First gear of a toy gearmotor, pressed on the motor's shaft. Volume: 40,000 a year.

Heights are measured from the shaft's end, minus toward the motor:
- Shaft 1.5 mm in diameter, with a straight knurl 1.58 mm over its ridges near the end.
- The motor's bearing boss, 5.5 mm in diameter, ends at −3.2.
- It drives a glass-filled nylon wheel of 38 teeth, module 0.4, pressure angle 25°, profile shift −0.25, at 9.6 mm centre distance. That wheel's face lies from −1.9 to −0.9.
- Another wheel turns above, with its underside at +0.9. Its teeth come within 2.48 mm of the shaft's axis.

The reduction is 3.8:1. The motor runs at 16,000 rpm and gives 3 mN m stalled. Pressing on must need no gauge to find the right height. The gear runs in grease.

The centre distance and 38 teeth leave 10 teeth of module 0.4. A shift of +0.25 balances the wheel's and thickens the small teeth. Stalled, they carry 3/2 = 1.5 N on the wheel's 1 mm face, which moulded acetal takes, and it runs well against filled nylon.

The bore is blind, so the press stops when the shaft's end meets its floor. It is 2.9 mm deep, which leaves 0.3 mm over the motor's boss. At 1.49 ± 0.05 mm even the widest bore grips the 1.58 mm knurl by 0.04 mm. A 0.3 mm chamfer starts it. About 0.85 mm of wall remains under the tooth roots.

The teeth are 2.46 mm in radius and would almost touch the wheel above, so they end level with the shaft. Only a plain cap, 3.1 mm in diameter and 0.8 mm high, closes the bore. It ends 0.1 mm below that wheel's underside and 0.9 mm to the side of its teeth, and the mould's gate sits in its middle.

The model, in FreeCAD:

```python
"""Pinion. z = 0 is its open end, 2.9 mm below the shaft's end, and z points away from the motor."""

import math
import FreeCAD as App
import Part
from FreeCAD import Vector

DRAFT, LEAD_IN = 0.5, 0.3
BULKHEAD = 2
MOTOR_SHAFT_L = 4.4
PRESSURE_ANGLE, SHIFT, BACKLASH = 25, 0.25, 0.08
STAGES = [(10, 38), (10, 35), (9, 27), (8, 22)]
MODULES = [0.4, 0.4, 0.5, 0.6]
PINION_Z = -0.5
PINION_H = 3.7
PINION_BORE = 1.49
PINION_SEAT = MOTOR_SHAFT_L - BULKHEAD - PINION_Z  # blind, so that the pinion stops on the shaft's end, clear of the motor's boss
PINION_CAP_D = 3.1  # the teeth end with the shaft, and only this plain cap rises to just below the level of the wheel above


def polar(radius, degrees):
    return Vector(radius * math.cos(math.radians(degrees)), radius * math.sin(math.radians(degrees)), 0)


def spur(teeth, module, shift, first):
    """Involute outline with a tooth at the angle first; each flank is one arc. Pinions are shifted out and topped."""
    pitch, alpha = module * teeth / 2, math.radians(PRESSURE_ANGLE)
    base, root = pitch * math.cos(alpha), pitch + module * (shift - 1.25)
    tip = pitch + module * (shift + (0.9 if shift > 0 else 1))
    thickness = module * (math.pi / 2 + 2 * shift * math.tan(alpha)) - BACKLASH / 2
    start = max(base, root)

    def half(radius):
        angle = math.acos(min(base / radius, 1))
        return math.degrees(thickness / (2 * pitch) + math.tan(alpha) - alpha - math.tan(angle) + angle)

    flank = [(r, half(r)) for r in (start, 0.55 * start + 0.45 * tip, tip)]
    edges = []
    for k in range(teeth):
        middle, step = first + k * 360 / teeth, 360 / teeth
        rising = [polar(r, middle - a) for r, a in flank]
        falling = [polar(r, middle + a) for r, a in reversed(flank)]
        feet = [polar(root, middle + a) for a in (-half(start), half(start), step - half(start))]
        if start > root:
            edges.append(Part.LineSegment(feet[0], rising[0]).toShape())
        edges += [
            Part.Arc(*rising).toShape(),
            Part.LineSegment(rising[2], falling[0]).toShape(),
            Part.Arc(*falling).toShape(),
        ]
        if start > root:
            edges.append(Part.LineSegment(falling[2], feet[1]).toShape())
        edges.append(Part.LineSegment(feet[1], feet[2]).toShape())
    return Part.Face(Part.Wire(edges))


pinion = spur(STAGES[0][0], MODULES[0], SHIFT, 180).extrude(Vector(0, 0, PINION_SEAT))

cap_h = PINION_H - PINION_SEAT
cap_r = PINION_CAP_D / 2
cap = Part.makeCone(cap_r, cap_r - cap_h * math.tan(math.radians(2 * DRAFT)), cap_h, Vector(0, 0, PINION_SEAT))
pinion = pinion.fuse(cap).removeSplitter()

grip = PINION_BORE / 2
bore = Part.makeCone(grip + LEAD_IN, grip, LEAD_IN)
bore = bore.fuse(Part.makeCylinder(grip, PINION_SEAT - LEAD_IN, Vector(0, 0, LEAD_IN)))
pinion = pinion.cut(bore)

result = pinion
Part.show(result)
```
